A bridge is wanted that holds a drone's video boards above its flight board (top at z = 24.5); origin mid rotor square, x forward, z up from the ground. It can rest at z = 24.5 on guard rings at (±22.2, ±3) and ties at (±32.4, 0), with a 2.6 mm gap between the rear rings near x = -30. At (±18.4, 0) it presses rubber mounts, 4.8 mm across, from z = 26 to 25.7; a 1.7 mm screw comes up through the front one to z = 30.6, another goes down through the rear one and also clamps the canopy's rear leg, 5.2 mm across, on the bridge at z = 28.5. It carries an 8.8 mm high board stack from z = 31.3, with M2 holes 20 mm apart centred at x = 6; an 11 x 10 mm receiver at x = 26.7; and two aerial leads at x = -32.4, one of 1.1 mm at z = 35.9 and one of 0.8 mm below it at z = 34.35. The camera's back must stop against it at x = 34.15, z = 30.2. Build rate: 10,000 a year.

ABS is stiff and takes a tapped thread, and injection moulding forms plate, posts and fork at once.

The base is a 1.5 mm plate at z = 27, opened in the middle. Its feet reach down to z = 24.5 and two bosses to 25.7, so when the screws draw the feet home the rubber is squeezed by 0.3 mm. The screws stand 3.8 mm inside the nearest feet, so driving them on bends the plate and squeezes the rear rubber by some 0.1 to 0.2 mm more for each 10 N; the bridge must be held down on its feet and each screw driven to depth, until its head just lands. A torque clutch would not do, as 10 N adds only some 4 N mm, which is lost in the torque that forms the thread. A 2.3 mm key between the rear rings stops it from turning.

Four posts rise to z = 31.3. M2 x 14 screws enter from below, with their heads sunk in 4.1 mm wells, and stand up as studs; 2.9 mm of tapped thread holds each. The stack can then be built on the bench and set on as one group. The front boss runs up to z = 30.9 to give its screw about 3.5 mm of full thread.

A lip 2.1 mm high at the nose stops the camera. At the tail a fork with a 1 mm slot grips the 1.1 mm aerial lead under two barbs, above the thinner one. In the mould the prongs are shut in from outside and cannot spring over a core drawn upward, so a small slide, drawn out rearward along x, must form the slot.

The part in CadQuery (millimetres):

```python
"""Recorder carrier. Bridge over the main board: four posts for the recorder, a tongue for the receiver and a fork for the aerials.

Its screws draw its feet down on the rings and ties, which sets the squeeze of the front and rear dampers; a key between the rear rings keeps it from turning."""

from math import cos, radians
import cadquery as cq

RING_TOP = 24.5
TIE_AT = 32.4
POST_TOP = 22
PILOT_17 = 1.35
CLEAR_17 = 1.9
BOARD_HOLES = 26
POST_AT = BOARD_HOLES * cos(radians(45))
POSTS = [(POST_AT, 0), (-POST_AT, 0)]
DAMPER_D = 4.8
DAMPER_H = 4
STACK_X = 6
STACK_HOLES = 20
STUD_SEAT = 28.4
STUD_WELL_D = 4.1
STUD_PAD = (6.2, 2.4)
STACK_POSTS = [(STACK_X + a * STACK_HOLES / 2, b * STACK_HOLES / 2) for a in (1, -1) for b in (1, -1)]
CARRIER_Z, CARRIER_TOP, CARRIER_BAR, CARRIER_NOSE, RECORDER_Z = 27, 28.5, 3.6, 34.15, 31.3  # carrier
CARRIER_LIP, CARRIER_FOOT, CARRIER_FOOT_AT, DAMPER_SQUEEZE = (1.6, 9, 2.1), (2, 1.5), (22.2, 3), 0.3
CARRIER_BOSS_TOP = 30.9  # for the front screw, which comes from below so that the stack lifts off as one
CARRIER_KEY, CARRIER_KEY_X, CARRIER_KEY_Z = (2.4, 2.3), -29.3, 22.5  # between the rear rings
FORK, FORK_TOP = (2.4, 4.2), 37.6
FORK_SLOT = [(32.2, 0.5), (36.1, 0.5), (36.45, 0.3), (36.65, 0.3), (FORK_TOP, 0.8)]  # z and half width; the aerials snap in under its barbs
RECEIVER = (11, 10, 2.4)
WELL_R = 2.6


def both_sides(points):
    """A half outline in (x, y), closed by its mirror image."""
    return points + [(x, -y) for x, y in reversed(points) if y]


def about_middle(slot):
    """Heights and half widths, as a closed outline in (y, z)."""
    return [(y, z) for z, y in both_sides(slot)]


def level(z, x=0):
    """A horizontal workplane at height z, with its origin at x."""
    return cq.Workplane("XY", origin=(x, 0, z))


def rounded_plate(x, length, width, radius):
    """A plate of the carrier's thickness with rounded corners, centred on x."""
    return level(CARRIER_Z, x).rect(length, width).extrude(CARRIER_TOP - CARRIER_Z).edges("|Z").fillet(radius)


def cones(points, z, bottom, top, height):
    """Upright cones on the points, from height z."""
    cone = cq.Solid.makeCone(bottom, top, height)
    return level(z).pushPoints(points).eachpoint(lambda loc: cone.moved(loc), True)


damper_top = POST_TOP + DAMPER_H - DAMPER_SQUEEZE
rear = STACK_X - STACK_HOLES / 2
outline = both_sides([(STACK_X + STACK_HOLES / 2, STACK_HOLES / 2), (rear, STACK_HOLES / 2), (-POST_AT + 2, 0)])

carrier = (
    level(CARRIER_Z)
    .polyline(outline)
    .close()
    .offset2D(CARRIER_BAR / 2 + 0.6)
    .extrude(CARRIER_TOP - CARRIER_Z)
    .cut(rounded_plate(STACK_X - 0.5, STACK_HOLES - CARRIER_BAR - 1, STACK_HOLES - CARRIER_BAR, 2.5))
    .union(rounded_plate((POST_AT - 2 + CARRIER_NOSE) / 2, CARRIER_NOSE - POST_AT + 2, RECEIVER[1], 0.4))
    .union(rounded_plate(-POST_AT - 1, 2 * WELL_R + 3, RECEIVER[1] - 1, 0.8))
    .union(
        level(CARRIER_Z, -TIE_AT - FORK[0] / 2).box(
            TIE_AT + FORK[0] / 2 - POST_AT, FORK[1], CARRIER_TOP - CARRIER_Z, centered=(False, True, False)
        )
    )
)

# the camera's back meets this lip at its least tilt
lip = level(CARRIER_TOP, CARRIER_NOSE - CARRIER_LIP[0] / 2).rect(*CARRIER_LIP[:2]).extrude(CARRIER_LIP[2], taper=1)
feet = (
    level(CARRIER_Z)
    .rarray(2 * CARRIER_FOOT_AT[0], 2 * CARRIER_FOOT_AT[1], 2, 2)
    .rect(*CARRIER_FOOT)
    .extrude(RING_TOP - CARRIER_Z, taper=1)
)
tie_feet = (
    level(CARRIER_Z)
    .pushPoints([(TIE_AT, 0), (-TIE_AT, 0)])
    .rect(*FORK)
    .extrude(RING_TOP - CARRIER_Z, taper=1)
)
key = level(CARRIER_Z, CARRIER_KEY_X).rect(*CARRIER_KEY).extrude(CARRIER_KEY_Z - CARRIER_Z, taper=1)
carrier = carrier.union(lip).union(feet).union(tie_feet).union(key)
carrier = carrier.faces("<Z").edges().chamfer(0.4)

fork = level(CARRIER_TOP, -TIE_AT).rect(*FORK).extrude(FORK_TOP - CARRIER_TOP, taper=1)
fork_slot = (
    cq.Workplane("YZ", origin=(-TIE_AT, 0, 0))
    .polyline(about_middle(FORK_SLOT))
    .close()
    .extrude(FORK[0], both=True)
)
carrier = carrier.union(fork).cut(fork_slot)

carrier = carrier.union(cones(POSTS, damper_top, DAMPER_D / 2 - 0.1, DAMPER_D / 2, CARRIER_Z - damper_top))
carrier = carrier.union(cones(POSTS[:1], CARRIER_TOP, 1.9, 1.85, CARRIER_BOSS_TOP - CARRIER_TOP))
for post, d in zip(POSTS, (PILOT_17, CLEAR_17)):
    carrier = carrier.cut(level(damper_top, post[0]).circle(d / 2).extrude(CARRIER_BOSS_TOP - damper_top))

carrier = (
    carrier.union(cones(STACK_POSTS, CARRIER_Z, STUD_PAD[0] / 2, STUD_PAD[0] / 2 - 0.05, STUD_PAD[1]))
    .union(cones(STACK_POSTS, CARRIER_Z, 2.1, 2, RECORDER_Z - CARRIER_Z))
    .cut(cones(STACK_POSTS, CARRIER_Z, STUD_WELL_D / 2 + 0.03, STUD_WELL_D / 2, STUD_SEAT - CARRIER_Z))
    .cut(level(CARRIER_Z).pushPoints(STACK_POSTS).circle(1).extrude(RECORDER_Z - CARRIER_Z))  # tapped M2
)

result = carrier
```
